Owners of a small quadcopter break landing legs and must be able to change them in the field with bare hands. Each of the four arms takes one.

Take the ground as zero height and the arm's centreline as the middle. The arm's underside is at 53.5 mm. The arm is 28 mm wide and 6.35 ±0.15 mm thick. Each edge has a notch 6.6 mm wide along the arm and 1.6 mm deep, through the full thickness, so the notch floors are 24.8 mm apart. Between the arm's two rails, each 4.4 mm wide, it is largely open.

A hard landing puts 40 N upward on the foot, with 20 N along the arm. The leg must not rattle in flight. A propeller turns 30 mm above the arm; keep 15 mm below it. The craft lands on damp grass. Volume is 2,400 a year, too few to carry the cost of a mould.

A part that snaps on by hand has to bend, so this is a fork in acetal, which also ignores damp. Glass-epoxy would be over six times as stiff. The fork is routed from sheet faced to 6.35 mm, leaving 0.25 mm of play in the notch.

The prongs start 26 mm above the ground and are 4 mm wide at their thinnest. At about 7 N/mm, opening each hook the 3.0 mm it needs takes some 21 N. Shelves at 53.5 mm carry the arm, and the hooks rise only 5.8 mm above it.

Against rattle, the arm holds each prong 0.7 mm open, so it presses with about 5 N. A 20° wedge turns that into a pull against the shelf and absorbs the arm's thickness tolerance. A hard landing backs the wedge off, and a flat land 1.6 mm wide takes over.

Drag bends the two prongs to about 14 MPa. The edge of the land is the tighter spot and needs a test.

The model, in build123d:

```python
"""Leg. A springy fork, drawn flat: origin under the foot, +y up.
It is pushed up into the arm's seats until both hooks snap over, and comes off when the hooks are spread."""

from math import cos, radians, sin, tan
from build123d import *

ARM_T = 6.35
LEG_T = 6.35  # faced to +-0.05, since it fits the arm's seats and 1/4 inch acetal is sold oversize
ARM_W = 28
SEAT_DEPTH = 1.6
SEAT_FLOOR = ARM_W / 2 - SEAT_DEPTH
LEG_W = 38
LEG_DROP = 53.5  # floor to the shelves that carry the arm
LEG_TAPER, FOOT_R, HIP_R = 20.5, 2.8, 30
PRONG_W = 4  # each prong is a leaf spring of 7 N/mm at its hook
FORK_FLOOR, FORK_R = 26, 6
FORK_MOUTH, FORK_WAIST, FORK_WAIST_R = 17.5, 24.5, 20
LEG_BAR_W, LEG_WINDOW_WALL, LEG_WINDOW_R = 4, 4.4, 2
HOOK_LAP = 2.3  # over the arm, from the floor of the seat
HOOK_H, HOOK_NOSE, HOOK_RAMP = 5.5, 1.4, 48
HOOK_R, EDGE_R = 2, 0.3
WEDGE_ANGLE = 20
GRIP = 0.7  # the arm holds each prong this far open, so that it presses with 5 N
LAND_GAP, BACK_GAP = 0.25, 0.4  # over the arm and off the seat's floor: the wedge takes up sheet of +-0.15
RELIEF_D = 1.6  # the throat's corners are relieved into the prong, which leaves wedge and shelf whole
GRIP_X = SEAT_FLOOR - GRIP
THROAT_X, LAND_Y = GRIP_X + BACK_GAP, LEG_DROP + ARM_T + LAND_GAP
WEDGE_START = (GRIP_X - LAND_GAP / tan(radians(WEDGE_ANGLE)), LAND_Y)
WEDGE_END = (THROAT_X, LEG_DROP + ARM_T - BACK_GAP * tan(radians(WEDGE_ANGLE)))
LEG_RELIEFS = [(side * x, y) for side in (-1, 1) for x, y in (
    (THROAT_X, LEG_DROP + RELIEF_D / 2),
    (THROAT_X - RELIEF_D / 2 * sin(radians(WEDGE_ANGLE)), WEDGE_END[1] - RELIEF_D / 2 * cos(radians(WEDGE_ANGLE))))]


def flank(height, inset=0):
    """The point at that height on the leg's tapered flank, or on a parallel line inside it."""
    taper = radians(LEG_TAPER)
    return ((height - FOOT_R) * tan(taper) + (FOOT_R - inset) / cos(taper), height)


def flank_at(x, inset=0):
    """The point of the same line that lies x from the middle."""
    return flank((x - flank(0, inset)[0]) / tan(radians(LEG_TAPER)), inset)


def leg_profile():
    """The fork with its throats, hooks and window."""
    foot, hip, shoulder = flank_at(0), flank_at(LEG_W / 2), (LEG_W / 2, LAND_Y + HOOK_H)
    barb = (GRIP_X - HOOK_LAP, LAND_Y)
    nose = (barb[0], LAND_Y + HOOK_NOSE)
    ramp_top = (nose[0] + (HOOK_H - HOOK_NOSE) / tan(radians(HOOK_RAMP)), shoulder[1])
    shelf, waist, crotch = (FORK_MOUTH / 2, LEG_DROP), flank_at(FORK_WAIST / 2, PRONG_W), flank(FORK_FLOOR, PRONG_W)
    window_x, window_top = flank(FORK_FLOOR - LEG_BAR_W, LEG_WINDOW_WALL)
    with BuildSketch() as window:
        Polygon(flank_at(0, LEG_WINDOW_WALL), (window_x, window_top), (-window_x, window_top), align=None)
        fillet(window.vertices(), LEG_WINDOW_R)
    with BuildSketch() as fork:
        with BuildLine():
            Polyline(foot, hip, shoulder, ramp_top, nose, barb, WEDGE_START, WEDGE_END, (THROAT_X, LEG_DROP),
                     shelf, waist, crotch, (0, FORK_FLOOR))
            mirror(about=Plane.YZ)
        make_face()
        for corner, radius in [(foot, FOOT_R), (hip, HIP_R), (shoulder, HOOK_R), (ramp_top, HOOK_R), (nose, HOOK_R),
                               (shelf, EDGE_R), (waist, FORK_WAIST_R), (crotch, FORK_R)]:
            fillet([v for v in fork.vertices() if (Vector(abs(v.X), v.Y) - corner).length < 0.01], radius)
        add(window.sketch, mode=Mode.SUBTRACT)
    return fork.sketch


profile = leg_profile()
with BuildPart() as leg:
    extrude(profile, amount=LEG_T, dir=(0, 0, 1))
    with Locations(*LEG_RELIEFS):
        Hole(RELIEF_D / 2)

result = leg.part
```
